Between the −80 °C stainless liner of an undercounter freezer and its steel shell at about 25 °C, this part bridges one upright side of the front opening, 625 mm high, and must let little heat through. Measured outward from the liner's inner face, it covers the 0.61 edge of the liner and seals on its outside, a door seal's lip presses on its front at 49.5, a warm 4.8 mm tube lies on its back at 53, the shell's front flange laps it from 55 outward, and a moulded pocket stands at 71.9. At each end it meets a horizontal length of the same frame at 45°, foam fills the space behind, and 4,000 are needed a year, two to a freezer.

Heat must cross this part from shell to liner, so it is polycarbonate, 70 wide and 2.5 thick. Across the 55 between liner and flange, over 625 of height, it conducts 0.2 × 0.0025 × 0.625 / 0.055 × 105 = 0.6 W; stainless sheet of 0.61 in its place would pass 11 W.

The section is constant, so it is extruded, sawn and mitred. The flat web gives the seal a smooth seat and the tube a flat back, and runs 15 under the shell's flange for sealant. A leg behind it laps the liner's outside by 17.5. It is set in by 0.61, so that the web covers the liner's cut edge.

Polycarbonate shrinks about four times as much as stainless steel. At the cold edge the difference is up to 621 × 49 × 10⁻⁶ × 105 = 3.2, or 1.6 at each end. The bar is therefore cut 2 short at each end, which leaves a mitre 2.8 wide for elastic silicone, which can stretch with it.

CAD program (build123d, mm):

```python
"""Breaker upright."""

from build123d import *

SKIN = 0.61
ROOM_LOW = 103
ROOM_TOP = 728
BREAKER_W, BREAKER_T, BREAKER_LEG = 70, 2.5, 20
MITRE_GAP = 2  # off each end of the breaker; silicone in the mitres takes the cold shrink
ROOM_H = ROOM_TOP - ROOM_LOW


def breaker_section():
    t = BREAKER_T
    with BuildSketch() as section:
        Polygon((0, 0), (BREAKER_W, 0), (BREAKER_W, t), (SKIN + t, t), (SKIN + t, BREAKER_LEG), (SKIN, BREAKER_LEG), (SKIN, t), (0, t), align=None)
    return section.sketch


section = breaker_section()
length = ROOM_H - 2 * MITRE_GAP

with BuildPart() as bar:
    extrude(section, amount=length, both=True)
    for s in (-1, 1):
        split(bisect_by=Plane((0, 0, s * length / 2), z_dir=(1, 0, -s)))

result = bar.part
```
